Behind the front post of a kitchen drawer unit, this wall guides the drawers and fills the 25 mm from the 350 mm opening to the outer face, from 45 to 580 mm behind the unit's front and 600 mm high. Measured from the front, the foot and the inner face, it takes the post's full-height tongue (7.8 thick, 8 long, centred 14 outward); six track tongues (5.5 deep, 7.8 high, from 45 to 533 back, centred 12.5, 211.5, 338.5, 465.5, 552.4 and 588.9 up); two rail tenons (15 long, 21.5 × 7.8), one flat at 557.5 back and 12.5 up, one upright at 563.5 back and 581.5 up; and a 4 mm back panel that reaches 15.5 mm past the inner face and ends flush. A track can be pushed up with 200 N, timber moisture runs from 8 to 13%, and 2,000 are made yearly.

A wall 535 mm deep must keep its size while tracks are glued along it. Solid pine would move about 535 × 0.3% × 5 = 8 mm over the moisture range, so this is 25 mm plywood, sawn from sheet and routed.

The six track grooves are 8 mm wide and 6 mm deep. They run out at the front edge and end round at the back, as the cutter leaves them. The post's groove in the front edge is 8 × 8.5 mm; 4 mm of wood remains between it and the track grooves.

Both rail mortises are 28 × 8 mm with round ends and 15.5 mm deep, leaving 9.5 mm to the outer face. The upper one stands upright to suit its rail and stops 4.5 mm below the top edge. A rebate 16 mm wide and 4 mm deep takes the back flush, with 0.5 mm to spare at its edge.

The part in FreeCAD (millimetres):

```python
"""Left side. Origin: foot of the inner face, at the unit's front, 45 mm ahead of this part; -X points outward, +Y back."""

import FreeCAD as App
import Part
from FreeCAD import Vector

HEIGHT = 600
DEPTH = 580
WALL = 25  # uprights and sides, flush inside so that the walls guide the drawers
FRAME_D, FACING_T = 45, 8  # depth of the uprights, and of the facings on the rails
RAIL_D = FRAME_D - FACING_T
RAIL_H, THIN_H = 25, 15
FIT = 0.2  # room for glue
JOINT, MORTISE_L, TENON_L = 8, 28, 15  # width of grooves and mortises, mortise length, tenon length
TENON_T = JOINT - FIT
RELIEF = 0.5  # beyond each tenon, tongue, facing and sheet edge
TONGUE_X, TONGUE_L = 14, 8  # the upright's tongue: middle from the inner face, length
RUNNER_L = 488
RUNNER_TONGUE = 5.5
SHEET = 4  # back and drawer bottoms
REBATE_W = 16  # for the back, which lies flush so that the wall screws clamp solid wood
REAR = DEPTH - SHEET
BOARD_T = 20
BOARD_PLAY = 1.5
BOARD_Z = HEIGHT - THIN_H - BOARD_PLAY - BOARD_T
STACK = ["Deep", "Middle", "Middle", "Top"]  # from the floor up
FRONT_H = {"Deep": 182, "Middle": 110, "Top": 85}
FRONT_GAP = 17
TRACK_Z = [RAIL_H]
for size in STACK[:-1]:
    TRACK_Z.append(TRACK_Z[-1] + FRONT_H[size] + FRONT_GAP)
THIN_Z = [BOARD_Z - THIN_H, HEIGHT - THIN_H]
RAIL_LEVELS = [z - RAIL_H / 2 for z in TRACK_Z]  # the middles of tenons and tongues
THIN_LEVELS = [z + TENON_T / 2 for z in THIN_Z]
LEVELS = RAIL_LEVELS + THIN_LEVELS
LOW_RAIL_Y = REAR - RAIL_D / 2
WALL_RAIL_Y, WALL_RAIL_Z = REAR - RAIL_H / 2, HEIGHT - RAIL_D / 2
hand = -1


def slot(y, z, length, depth):
    """Round-ended slot along Y, centred on (y, z), cut from the inner face."""
    r = JOINT / 2
    y1, y2 = y - length / 2 + r, y + length / 2 - r
    a, b = Vector(0, y1, z - r), Vector(0, y2, z - r)
    c, d = Vector(0, y2, z + r), Vector(0, y1, z + r)
    outline = [
        Part.LineSegment(a, b),
        Part.Arc(b, Vector(0, y2 + r, z), c),
        Part.LineSegment(c, d),
        Part.Arc(d, Vector(0, y1 - r, z), a),
    ]
    wire = Part.Wire([curve.toShape() for curve in outline])
    return Part.Face(wire).extrude(Vector(depth, 0, 0))


tongue_groove = Part.makeBox(
    JOINT, TONGUE_L + RELIEF, HEIGHT, Vector(TONGUE_X - JOINT / 2, FRAME_D, 0)
)
rebate = Part.makeBox(REBATE_W, SHEET, HEIGHT, Vector(0, REAR, 0))
runner_grooves = [
    slot(FRAME_D + RUNNER_L / 2, z, RUNNER_L + JOINT, RUNNER_TONGUE + RELIEF) for z in LEVELS
]
low_mortise = slot(LOW_RAIL_Y, LEVELS[0], MORTISE_L, TENON_L + RELIEF)
wall_mortise = slot(WALL_RAIL_Y, WALL_RAIL_Z, MORTISE_L, TENON_L + RELIEF).rotated(
    Vector(0, WALL_RAIL_Y, WALL_RAIL_Z), Vector(1, 0, 0), 90
)

side = Part.makeBox(WALL, DEPTH - FRAME_D, HEIGHT, Vector(0, FRAME_D, 0))
for tool in [tongue_groove, rebate, *runner_grooves, low_mortise, wall_mortise]:
    side = side.cut(tool)

result = side if hand > 0 else side.mirror(Vector(0, 0, 0), Vector(1, 0, 0))
Part.show(result)
```
